This saddle joins a work table to its linear guides, past a fixed cover that keeps glue off them. Heights count from the deck and widths from the axis' centreline. Four guide blocks, 27 mm wide with tops at 20 mm, stand 26 mm to either side and 32.5 mm fore and aft, each with M3 threads 15 mm apart along and 20 mm across. The cover reaches out to 58 mm, with its lower edges at 20 mm, its underside 29.3 mm up in the middle and 27.1 mm at 50 mm out; fixed strips below it, which carry the guides' rails, reach 58 mm out and 11.5 mm up; the one on the +y side is dowelled to the deck, so its rail gives the line. The table lies at 33 mm on M4 screws at 38 mm fore and aft and 65 mm out, and weighs up to 160 N loaded. A belt clamp under the middle is gripped to the belt before the saddle goes on. Its head, grip and grip screws stand up to 26 mm, from 2.5 to 18.3 mm out on the -y side; the three M3 screws that hold it to the saddle, 2.5 mm out on the +y side, must stay reachable from above. A 21 mm wide bracket enters the +x end, by up to 34.5 mm with the buffers squeezed. Each end carries two of these buffers on M3 studs, 22 mm to either side and 23 mm up, and the -x end also a home flag on two M3 screws, 5.5 and 12.5 mm out on the +y side at the same height. 600 a year.

The way out to the table is the gap between strips and cover, from 11.5 to 20 mm up. So the section is a 6 mm plate on the blocks that steps down into a wing from 13 to 18.5 mm, with 1.5 mm free above and below, and then rises outside the cover as an 8 mm cheek.

Such a section, constant along the travel, suits an extrusion; milling it from solid would waste most of the block. Only the block seat and a 3 mm deep lip are skimmed. The lip bears on one pair of blocks and gives the saddle its line; the other pair follows.

If one wing takes all 160 N at an 18 mm lever, its 100 x 5.5 mm section sees under 6 MPa. The plate's edges are bevelled to follow the cover's falling underside. A window makes room in the plate for the belt clamp's head and grip. The grip's screws lie crosswise with only 1.7 mm before their heads, so they can be turned only with the saddle off. A 23 mm notch lets the bracket in. The cheeks run down to 2 mm above the deck, as skirts against drips.

The part in CadQuery (millimetres):

```python
"""Y saddle. Passes under the cover and rises on both sides of it; a shoulder lines it up on the dowelled rail's blocks."""

import cadquery as cq

BLOCK_TOP, PLATE_T, SINK = 20, 6, 3.2
MGN12 = dict(w=12, h=8, pitch=25, block_w=27, block_l=34.7, top=13, lift=3, holes=(15, 20))
CLAMP_X = -2
CLAMP_L = 25
CLAMP_SCREWS = [(x, 2.5) for x in (-8, 0, 8)]
CLAMP_WINDOW, CLAMP_WINDOW_Y = (CLAMP_L + 2, 18.5, 2.5), -10.75
OUTRIGGER_R = 10.5
NOTCH_X = 26
NOTCH_R = OUTRIGGER_R + 1
END_Z = 23
BUFFER_Y = 22
BLADE_Y = -1
FLAG_HOLES = [6.5, 13.5]
Y_RAILS = 26
Y_BLOCKS = 32.5
SADDLE_L, SADDLE_HALF, SADDLE_CHEEK, SADDLE_SKIRT, SADDLE_TOP = 100, 69, 8, 2, 33
SADDLE_WEB, SADDLE_LOW, SADDLE_DIP, SADDLE_BEVEL = 41, 13, 18.5, (7, 1)
SADDLE_EDGE, BLOCK_SHOULDER = Y_RAILS + MGN12["block_w"] / 2, 3
TABLE_SCREWS = [(x, y) for x in (-38, 38) for y in (-65, 65)]
PITCH = {3: 0.5, 4: 0.7, 5: 0.8, 6: 1, 8: 1.25, 10: 1.5}
CLEAR = {3: 3.4, 4: 4.5, 5: 5.5, 6: 6.6, 8: 9}
COUNTERBORE = {3: 6, 4: 8, 5: 9.5}
SIDES = (-1, 1)


def shifted(points, by):
    return [(x + by[0], y + by[1]) for x, y in points]


def tapped(body, face, points, m, depth):
    """Blind threads; the core hole runs on for three pitches."""
    return body.copyWorkplane(face).pushPoints(points).cboreHole(m - PITCH[m], m, depth, depth + 3 * PITCH[m])


def counterbored(body, face, points, m, depth, sink):
    return body.copyWorkplane(face).pushPoints(points).cboreHole(CLEAR[m], COUNTERBORE[m], sink, depth)


def mirrored(half):
    return [*half, *[(-a, b) for a, b in reversed(half)]]


def block_holes(guide, along, across):
    """The screws of the four blocks under a carriage."""
    return [(a * along + c * guide["holes"][0] / 2, b * across + d * guide["holes"][1] / 2) for a in SIDES for b in SIDES for c in SIDES for d in SIDES]


CLAMP_HOLES = shifted(CLAMP_SCREWS, (CLAMP_X, 0))
FLAG_Y = [BLADE_Y + y for y in FLAG_HOLES]


def carriage_holes(body, length, guide, along, across):
    """A window for the belt clamp, a notch for the pulley's bracket, and holes for blocks, clamp, buffers and flag."""
    window_l, window_w, window_r = CLAMP_WINDOW
    window = (
        cq.Workplane("XY", origin=(CLAMP_X, CLAMP_WINDOW_Y, BLOCK_TOP))
        .box(window_l, window_w, PLATE_T, centered=(True, True, False))
        .edges("|Z")
        .fillet(window_r)
    )
    notch = (
        cq.Workplane("XY", origin=(length, 0, BLOCK_TOP))
        .slot2D(2 * (length - NOTCH_X) + 2 * NOTCH_R, 2 * NOTCH_R)
        .extrude(PLATE_T)
    )
    body = body.cut(window).cut(notch)

    plate = cq.Workplane("XY", origin=(0, 0, BLOCK_TOP + PLATE_T))
    body = counterbored(body, plate, block_holes(guide, along, across) + CLAMP_HOLES, 3, PLATE_T, SINK)

    right = cq.Workplane("YZ", origin=(length / 2, 0, 0))
    left = cq.Workplane("ZY", origin=(-length / 2, 0, 0))
    body = tapped(body, right, [(a * BUFFER_Y, END_Z) for a in SIDES], 3, 6)
    return tapped(body, left, [(END_Z, y) for y in (-BUFFER_Y, BUFFER_Y, *FLAG_Y)], 3, 6)


cheek, top = SADDLE_HALF - SADDLE_CHEEK, BLOCK_TOP + PLATE_T
web, (run, drop) = SADDLE_WEB + PLATE_T, SADDLE_BEVEL

saddle = (
    cq.Workplane("YZ")
    .polyline(mirrored([(SADDLE_WEB, BLOCK_TOP), (SADDLE_WEB, SADDLE_LOW), (cheek, SADDLE_LOW), (cheek, SADDLE_SKIRT), (SADDLE_HALF, SADDLE_SKIRT),
                        (SADDLE_HALF, SADDLE_TOP), (cheek, SADDLE_TOP), (cheek, SADDLE_DIP), (web, SADDLE_DIP), (web, top - drop), (web - run, top)]))
    .close()
    .extrude(SADDLE_L / 2, both=True)
)
shoulder = (
    cq.Workplane("XY", origin=(-SADDLE_L / 2, SADDLE_EDGE, BLOCK_TOP - BLOCK_SHOULDER))
    .box(SADDLE_L, SADDLE_WEB - SADDLE_EDGE, BLOCK_SHOULDER, centered=False)
)
saddle = saddle.union(shoulder)
saddle = carriage_holes(saddle, SADDLE_L, MGN12, Y_BLOCKS, Y_RAILS)
saddle = tapped(saddle, cq.Workplane("XY", origin=(0, 0, SADDLE_TOP)), TABLE_SCREWS, 4, 8)

result = saddle
```
